An underwater robot has a service hatch in its lid, and this is the piece that closes it while letting people read a display below. It lies on a flat aluminium face over an opening of 112 x 52 mm, on a 2 mm seal cord whose middle line is 122 x 62 mm. The cord lies in a groove in the aluminium, 2.7 mm wide and 1.5 mm deep. Six M3 studs stand at x = -67.5, 0 and 67.5 and y = ±37.5 mm from the opening's centre. A 148 x 88 mm frame with a rubber gasket presses it down under hand-tightened nuts. It sees 0.05 MPa of fresh water, sun and frequent removal. One is needed a year.

It has to be clear, flat and stiff enough for the seal. Cast acrylic sheet does that, and a laser cuts the outline and holes in one pass with smooth edges.

Over the 52 mm span, 5 mm of thickness gives about 0.63 x 0.05 x 52²/5² = 3.4 MPa, low enough for acrylic under lasting load. The outline follows the frame, 148 x 88 mm with 5 mm corners, so the clamping reaches every edge.

The six holes are 3.6 mm, which leaves 0.3 mm round each stud: acrylic cracks if a stud bears on a hole's edge. They lie outside the seal, with about 3 mm of flat between, so they need no sealing of their own. At the outer edge 4.7 mm of material remains. There is no groove or step in the pane; both faces stay plain.

The model, in FreeCAD:

```python
"""Hatch pane."""

import FreeCAD as App
import Part
from FreeCAD import Vector

WIDE_CLEAR = 3.6  # M3 in thick plastic
HATCH_L = 148
HATCH_W = 88
HATCH_R = 5
PANE_T = 5
HATCH_STUDS = [(x, y) for y in (37.5, -37.5) for x in (-67.5, 0, 67.5)]
thickness = PANE_T

layer = Part.makeBox(HATCH_L, HATCH_W, thickness, Vector(-HATCH_L / 2, -HATCH_W / 2, 0))
corners = [e for e in layer.Edges if abs(e.CenterOfMass.z - thickness / 2) < 1e-6]
layer = layer.makeFillet(HATCH_R, corners)

holes = [
    Part.makeCylinder(WIDE_CLEAR / 2, thickness + 2, Vector(x, y, -1))
    for x, y in HATCH_STUDS
]
layer = layer.cut(holes)

result = layer
Part.show(result)
```
